The end joint of a prosthetic digit swings about 100 degrees on a fixed stainless pin of 2.5 mm. The moving side is a printed nylon tongue 9 mm wide, with a 4 mm hole and 0.2 mm of air on each side, and it needs a bearing that the workshop can press in. At worst the joint carries 400 N. Play shows up at the fingertip, so keep it to a few hundredths. There is no seal and little chance to grease it. Five joints a hand make 200 a year.

Nylon alone would wear oval on a 2.5 mm pin, so I line the hole with phosphor bronze. Two equal bushes of 4.5 mm meet in the middle of the tongue and fill its 9 mm. Each carries 200 N: 200 / (2.5 x 4.5) = 18 MPa on the pin, and 11 MPa where its 4 mm outside bears on the nylon.

A smooth press fit in plastic relaxes with time. The outside is therefore knurled to 4.08 mm and bites into the hole, so that the bush can't turn with the pin. Its leading end tapers to 3.6 mm over the last 0.3 mm, which starts it straight. There's no flange, because the tongue has only 0.2 mm of air on each side. The bore is 2.53 mm, for 0.03 of play. It is a plain job for a small lathe.

CAD program (CadQuery, mm):

```python
"""Middle bush."""

import cadquery as cq

KNURL = 0.08
PIVOT_PLAY = 0.03
MIDDLE_PIN_D = 2.5
MIDDLE_BUSH_D = 4
MIDDLE_BUSH_L = 4.5


def turned(*profile):
    """A body of revolution about z through (diameter, z)."""
    return cq.Workplane("XZ").polyline([(d / 2, z) for d, z in profile]).close().revolve(360, (0, 0), (0, 1))


MIDDLE_BUSH = [(MIDDLE_BUSH_D + KNURL, 0), (MIDDLE_BUSH_D + KNURL, MIDDLE_BUSH_L - 0.3), (MIDDLE_BUSH_D - 0.4, MIDDLE_BUSH_L)]
MIDDLE_BUSH_BORE = MIDDLE_PIN_D + PIVOT_PLAY

result = turned((MIDDLE_BUSH_BORE, 0), *MIDDLE_BUSH, (MIDDLE_BUSH_BORE, MIDDLE_BUSH_L))
```
